- Job: close the clamp under the four arm roots of a small quadcopter, so that their bolts pull against one common piece.
- Datum: centre of the craft, x forward, y left; heights from the arms' underside.
- Arms leave the centre at 51 degrees to x. Their M3 bolts come down at (±5.35, ±6.6) and (±13.5, ±25.1), ending 6 mm below the arms. Each takes a 4 mm high lock nut, 5.5 mm across flats, and must show at least one 0.5 mm pitch.
- Four M3 screws enter from below at (±15.25, ±15.25).
- Screw heads of 5.7 mm at (±26.2, ±15.5), higher up, must stay reachable from below.
- In a hard landing an arm root presses down with 190 N beside its inner bolt.
- Flown outdoors. 3,000 a year.

The bolts settle the thickness: 6 mm of screw, less a 4 mm nut and one 0.5 mm pitch, leaves 1.5 mm. Carbon-epoxy sheet is strong enough at that. The 190 N passes almost straight into the nut, and the shear round it is 190 / (π × 5.5 × 1.5) = 7 MPa.

The outline follows the arms and no more, about 50 × 60 mm. Lobes of 5 mm radius surround the outer bolts. Along each arm the edge runs 7 mm from the arm's axis, which passes the neighbouring screw heads with about 0.8 mm to spare, so those screws come out with the brace in place. Between the arms the ends draw back to x = ±15.

All twelve holes are 3.2 mm. The piece is flat and the same on both faces, so drilling and routing finish it and it cannot be fitted wrong side up.

CAD program (CadQuery, mm):

```python
"""Brace, standing on z = 0: the arms' underside, the datum for heights, is its top face at z = 1.5."""

from math import cos, radians, sin, tan
import cadquery as cq

BRACE_T = 1.5
SCREW_HOLE = 3.2
ARM_ANGLE = 51  # from the body's axis
INNER_BOLT = (8.5, 0)
OUTER_BOLT = (28, 5.3)
DECK_W = 39
STACK = 30.5  # standard 30.5 x 30.5 M3 pattern of flight controllers, speed controllers and video transmitters
LOBE_R = 5
WAIST_R = 3
BRACE_END_X = 15
BRACE_V = -7  # its edge along each arm lets the heads of the deck screws by
BRACE_R = 3


def on_frame(u, v):
    """A point of the front left arm, in the frame's x and y."""
    a = radians(ARM_ANGLE)
    return u * cos(a) - v * sin(a), u * sin(a) + v * cos(a)


def four(x, y):
    return [(x, y), (-x, y), (-x, -y), (x, -y)]


def mirrored(half):
    """A closed list of corners from those on the +y side."""
    return half + [(x, -y, r) for x, y, r in reversed(half) if y]


def plate(corners, thickness):
    """A plate through corners (x, y, radius), each rounded by its radius."""
    body = cq.Workplane("XY").polyline([(x, y) for x, y, _ in corners]).close().extrude(thickness)
    for x, y, r in corners:
        body = body.edges(cq.selectors.NearestToPointSelector((x, y, thickness / 2))).fillet(r)
    return body


ARM_BOLTS = four(*on_frame(*INNER_BOLT)) + four(*on_frame(*OUTER_BOLT))
STACK_POSTS = four(STACK / 2, STACK / 2)
SLOPE = tan(radians(ARM_ANGLE))
LOBE_U, LOBE_V = OUTER_BOLT[0] + LOBE_R, OUTER_BOLT[1] + LOBE_R
LOBE_X, LOBE_Y = on_frame(LOBE_U, LOBE_V)
LOBE = [(LOBE_X - (LOBE_Y - DECK_W / 2) / SLOPE, DECK_W / 2, WAIST_R), (LOBE_X, LOBE_Y, LOBE_R)]


def both_ends(quarter):
    """The corners of the +y side, tail to nose, from those of its front half."""
    return [(-x, y, r) for x, y, r in reversed(quarter)] + quarter


corner_x, corner_y = on_frame(LOBE_U, BRACE_V)
hollow = (BRACE_END_X, corner_y - (corner_x - BRACE_END_X) * SLOPE, BRACE_R)  # the ends follow the arm roots
brace = (
    plate(mirrored(both_ends(LOBE + [(corner_x, corner_y, BRACE_R), hollow])), BRACE_T)
    .faces(">Z")
    .workplane(origin=(0, 0, BRACE_T))
    .pushPoints(ARM_BOLTS + STACK_POSTS)
    .hole(SCREW_HOLE)
)

result = brace
```
